- Carries the steering servo of a small boat out over the stern, beside the port rudder's stock.
- Datum: the stock's axis; "inboard" is to starboard.
- The 8 mm stock passes through and turns.
- Two bearers, 20 mm wide, lie 41 mm outboard and 67 mm inboard, from 108 to 20 mm ahead. Each has M4 inserts 86 and 30 mm ahead.
- The servo's axis is 57 mm inboard. Its housing takes 3.5 mm screws from below at 21.4 mm inboard, 9 mm aft, and at 72.4 mm inboard, 9 mm ahead.
- A 4 mm doubling plate is glued on top, from 96 mm ahead to 14 mm aft and 132 mm wide.
- A hatch cover ends 118 mm ahead and must lift freely.
- Load: with a rudder jammed, 94 N sideways, about 52 mm above the middle of the doubled stack.
- Sun, rain and splash. 10 a year.

A jammed rudder tips the servo with 94 N × 52 mm ≈ 5 N m. With the doubler, 4 mm of sheet makes a stack 8 mm thick and 110 mm long, and the bending stress is 4,900/(110·8²/6) ≈ 4 MPa. That is little for ASA, which also stands up to sun and doesn't crack round screws as acrylic does.

So the piece is a flat 146 × 132 mm blank, routed from sheet with every hole in one clamping. It must not be laser-cut: ASA melts at the edge and gives off hydrogen cyanide. The front edge stops 116 mm ahead of the stock, 2 mm short of the hatch cover. The rear edge runs 16 mm behind the stock, enough to carry the aft housing screw 7 mm from the edge.

The stock gets an 11 mm hole, 1.5 mm clear all round, so the plate never acts as a third bearing. Bearer holes are 4.5 mm for M4, and the housing's are 4 mm. Corners are rounded to 4 mm.

The model, in CadQuery:

```python
"""Port stern plate. x to port and y aft from the middle of its front edge, z up from its underside; the stock's axis is at x = 13, y = 116."""

import cadquery as cq

SIDES = (-1, 1)  # starboard, port
CLEAR = {3: 3.4, 4: 4.5, 5: 5.5}  # clearance holes, ISO 273
TAPPING_HOLE = 4
HULL_X = 249
SERVO_L = 40.4
SERVO_AXIS = 10.1
SERVO_MID = SERVO_AXIS - SERVO_L / 2
STOCK_Y = 742
STOCK_D = 8
PLATE_X, PLATE_Y, PLATE_W, PLATE_L, PLATE_T, PLATE_R = 236, 626, 146, 132, 4, 4  # the stern plates overhang the transoms
BEARER_X = 54
BEARER_Y = 8
BEARER_HOLES = (22, 78)
PLATE_SCREWS = [(s * BEARER_X, BEARER_Y + y) for s in SIDES for y in BEARER_HOLES]
STEER_X = 192
HOUSING_SCREWS = [(SERVO_MID + s * 25.5, s * 9) for s in SIDES]

plate = (
    cq.Workplane("XY")
    .box(PLATE_W, PLATE_L, PLATE_T, centered=(True, False, False))
    .edges("|Z")
    .fillet(PLATE_R)
    .faces(">Z")
    .workplane(origin=(0, 0, 0))
    .pushPoints(PLATE_SCREWS)
    .hole(CLEAR[4])
    .pushPoints([(HULL_X - PLATE_X, STOCK_Y - PLATE_Y)])
    .hole(STOCK_D + 3)
    .pushPoints([(STEER_X - PLATE_X - x, STOCK_Y - PLATE_Y - y) for x, y in HOUSING_SCREWS])
    .hole(TAPPING_HOLE)
)

result = plate
```
